- One of two side members that push a track's front wheel forward to tension the belt.
- Datum: the wheel's axle and the wheel's middle plane.
- At the front it pushes on a fixed round neck, 28 mm across, that reaches from 34 to 42 mm off the middle plane. A disc 55 mm across ends at 34.
- The frame's plate stands at 42 mm on one side of the wheel and 44 on the other; the same piece must suit both.
- At the rear it joins a cross member 70 mm wide, 40 high and 12 thick, from 108 to 120 mm behind the axle.
- The neck must come free forwards when the wheel is taken out.
- Load: 4.7 kN of thrust along the arm. Mud and water all round.
- Yearly need: 240.

There are only 8 mm between disc and frame, so the arm is flat plate, 5 mm thick. With its inner face at 35 it keeps 1 mm from the disc and at least 2 from the frame. A laser cuts the whole outline, and nothing needs bending or machining.

The front is an open jaw, 29 wide over the 28 neck. It pushes with its rounded bottom and lets the neck out forwards. Above and below the neck 10.5 mm remain of the 50 mm height.

S355 is more than strong enough. The neck bears with 4,700 / (28 × 5) = 34 MPa, and the full section behind it sees 4,700 / (50 × 5) = 19 MPa. The rear end stops flush with the cross member at 120 mm, and its 50 mm height stands 5 mm past that member above and below, which gives a fillet weld its corner.

The model, in OpenSCAD:

```openscad
// Fork arm. Pushes the idler forward by the neck of its spacer, with an open jaw.
//
// The origin lies on the wheel's axle, but in the arm's own middle plane, 37.5 mm from the wheel's; y runs to the rear.

$fn = 96;

RUN = 0.1;
THICK_PLATE = 12;
B6204_BORE = 20;
WHEEL_SEAL_BORE = 28;
FORK_T = 5;
FORK_H = 50;
BRIDGE_Y = 108;
FORK_PLAY = 1;  // between each arm and its spacer's disc, and over the spacer's neck in the jaw

module rectangle_rounded(length, height, r) {
    offset(r = r)
        square([length - 2 * r, height - 2 * r], center = true);
}

module slot_overall(length, height) {
    hull()
        for (side = [-1, 1])
            translate([side * (length - height) / 2, 0])
                circle(d = height);
}

module arm() {
    rotate([90, 0, 90])
        linear_extrude(height = FORK_T, center = true)
            difference() {
                translate([(BRIDGE_Y + THICK_PLATE - B6204_BORE) / 2, 0])
                    rectangle_rounded(BRIDGE_Y + THICK_PLATE + B6204_BORE, FORK_H, 3);
                translate([(WHEEL_SEAL_BORE + RUN - FORK_H) / 2, 0])
                    slot_overall(FORK_H, WHEEL_SEAL_BORE + FORK_PLAY);
            }
}

arm();
```
